A drone's battery bay needs a cover that a crew opens by hand in rain and wind. It is hinged at the nose (+y) and latched at the tail. z counts from the arm plane.

Requirements:
- Continue the hull's outside, which ends at radius 205, z = 68, leaning inward at 47° to the horizontal. Stay 0.5 mm clear of the ledge there.
- Clear batteries and straps up to z = 70 inside.
- Take a bonded stiffening ring inside, outer radius 196.2, lying at z = 75 to 77.
- Clear a hinge 32 mm wide, whose knuckle is 5.1 mm across and centred at y = 204.5, z = 73, and swing right back about it.
- Hold the latch's keeper on the tail at z = 84, with two M2.5 screws 17 mm apart.
- Withstand a seal that pushes up with 50 to 80 N in all.
- As light as possible; 200 a year.

Lightness with some stiffness calls for a thin shell curved both ways. The lid is a dome, rising from z = 68.5 at the edge to 149 at the crown, with a wall of only 0.85 mm. The curve sheds rain and stiffens the sheet. The bonded ring keeps the edge round against the seal.

It is vacuum formed from polycarbonate, which bends under a knock where a brittle sheet would crack. The dome starts at 45°, within 2° of the hull's slope, so the surface runs on across the joint.

A notch 34 mm wide leaves 1 mm on each side of the hinge. Its inner corners have R3, so that no crack starts there. The two keeper holes are 2.9 mm and stand square to the skin at the tail, so the screws pull the keeper straight onto it. Notch and holes are cut after forming.

The model, in CadQuery:

```python
"""Lid."""

import math
import cadquery as cq


def sin(degrees):
    return math.sin(math.radians(degrees))


def cos(degrees):
    return math.cos(math.radians(degrees))


CLEAR = {2.5: 2.9, 3: 3.4, 4: 4.5}
SEAM_Z = 68
SEAM_R = 205
LID_WALL, LID_EDGE_Z = 0.85, SEAM_Z + 0.5
DOME = [(SEAM_R, SEAM_Z), (150, 113), (80, 140), (0, 149)]
DOME_SLOPE = 45
HINGE_W = 32
HINGE_NOTCH_W, HINGE_NOTCH_Y = HINGE_W + 2, 194.5
KEEPER_Z = 84
KEEPER_SCREW_X = 8.5


def dome_curve():
    return cq.Edge.makeSpline(
        [cq.Vector(*p) for p in DOME],
        tangents=[cq.Vector(-cos(DOME_SLOPE), sin(DOME_SLOPE)), cq.Vector(-1, 0)],
    )


def inset(curve, depth, steps=16):
    """Points and end tangents of the curve that runs that far to the left of the given one."""
    spots = [(curve.positionAt(k / steps), curve.tangentAt(k / steps)) for k in range(steps + 1)]
    return [(p.x - t.y * depth, p.y + t.x * depth) for p, t in spots], [(t.x, t.y) for _, t in (spots[0], spots[-1])]


def tail_plane(curve, z):
    """The plane that touches the shell at the tail at that height: y runs up the shell, z points out of it."""
    low, high = 0, 1
    for _ in range(30):
        middle = (low + high) / 2
        low, high = (middle, high) if curve.positionAt(middle).y < z else (low, middle)
    point, tangent = curve.positionAt(low), curve.tangentAt(low)
    return cq.Plane(origin=(0, -point.x, point.y), xDir=(1, 0, 0), normal=(0, -tangent.y, -tangent.x))


KEEPER_PLANE = tail_plane(dome_curve(), KEEPER_Z)


def dome(wall, foot_z):
    """The lid's dome as a solid, less a wall, down to foot_z."""
    points, tangents = inset(dome_curve(), wall, 10)
    run = (points[0][1] - foot_z + 2) / tangents[0][1]
    foot = (points[0][0] - run * tangents[0][0], foot_z - 2)
    crown = (0, DOME[-1][1] - wall)
    below = Workplane_below = cq.Workplane("XY", origin=(0, 0, foot_z)).circle(SEAM_R + 20).extrude(-10)
    return (
        cq.Workplane("XZ")
        .spline(points[:-1] + [crown], tangents=tangents)
        .lineTo(0, foot[1])
        .lineTo(*foot)
        .close()
        .revolve(360, (0, 0), (0, 1))
        .cut(below)
    )


outside, room = dome(0, LID_EDGE_Z), dome(LID_WALL, LID_EDGE_Z - 1)
notch = (
    cq.Workplane("XY", origin=(0, HINGE_NOTCH_Y + 10, SEAM_Z))
    .box(HINGE_NOTCH_W, 20, 15, centered=(True, True, False))
    .edges("|Z")
    .fillet(3)
)
keeper_holes = (
    cq.Workplane(KEEPER_PLANE)
    .pushPoints([(side * KEEPER_SCREW_X, 0) for side in (1, -1)])
    .circle(CLEAR[2.5] / 2)
    .extrude(4, both=True)
)

result = outside.cut(room).cut(notch).cut(keeper_holes)
```
